- Holds the proximity switch that tells a robot when its turntable is at zero.
- Datum: the lower rear edge of the 15 mm lift plate.
- The plate's rear edge has two M5 threads, 30 mm apart and 7.5 mm up.
- Switch: M12 x 1, 45 mm of thread, upright, 18 mm in from the edge. The plate has a 16 mm hole for it. Two thin nuts, 6 mm high, hold it.
- The switch's face must be 40.5 mm up; the steel target passes at 42.25 mm.
- The turntable's gear teeth come to 40 mm from the edge.
- The switch's height must be adjustable.
- No load but vibration. 600 a year.

One bend does it. A leg screws to the plate's rear edge, and a shelf reaches in over the plate to the switch. I use 2 mm mild steel, laser-cut, bent with a 2 mm inner radius and zinc plated.

The shelf's top is 33 mm up. The upper nut then ends at 39 mm, 1.5 mm below the switch's face, so that the nut can't touch the target. The switch passes through a 12.5 mm hole and is set in height by its two nuts.

The shelf stops 34 mm in from the edge, 6 mm short of the gear's teeth. Two 5.5 mm holes take the screws. The bracket is 90 mm wide.

The model, in CadQuery:

```python
"""Zero bracket: x across, y forward, z up from the ground, with the lift raised.

The datum, the lift plate's lower rear edge, lies at y = -205, z = 246.
"""

import cadquery as cq

SIDES = (1, -1)
CLEAR = {3: 3.4, 4: 4.5, 5: 5.5, 6: 6.6, 8: 9, 10: 11, 12: 13.5}

FRAME_Y = 205
FRAME_Z = 246
FRAME_T = 15
ZERO_Y = -187
ZERO_W = 90
ZERO_TOP = 279
ZERO_REACH = 34
ZERO_SCREW = 15
SHEET_T = 2

ZERO_TAPS = [(s * ZERO_SCREW, FRAME_Z + FRAME_T / 2) for s in SIDES]
ZERO_FOLD = [
    (-FRAME_Y - SHEET_T, FRAME_Z - 2),
    (-FRAME_Y - SHEET_T, ZERO_TOP),
    (ZERO_REACH - FRAME_Y, ZERO_TOP),
    (ZERO_REACH - FRAME_Y, ZERO_TOP - SHEET_T),
    (-FRAME_Y, ZERO_TOP - SHEET_T),
    (-FRAME_Y, FRAME_Z - 2),
]

bracket = cq.Workplane("YZ").polyline(ZERO_FOLD).close().extrude(ZERO_W / 2, both=True)

# bent sheet, with inner radii of one thickness
bracket = bracket.faces("<Y").edges(">Z").fillet(2 * SHEET_T)
bracket = bracket.edges(
    cq.selectors.NearestToPointSelector((0, -FRAME_Y, ZERO_TOP - SHEET_T))
).fillet(SHEET_T)

bracket = (
    bracket.copyWorkplane(cq.Workplane("XY", origin=(0, 0, ZERO_TOP)))
    .pushPoints([(0, ZERO_Y)])
    .hole(12.5, SHEET_T)
    .copyWorkplane(cq.Workplane("XZ", origin=(0, -FRAME_Y - SHEET_T, 0)))
    .pushPoints(ZERO_TAPS)
    .hole(CLEAR[5], SHEET_T)
)

result = bracket
```
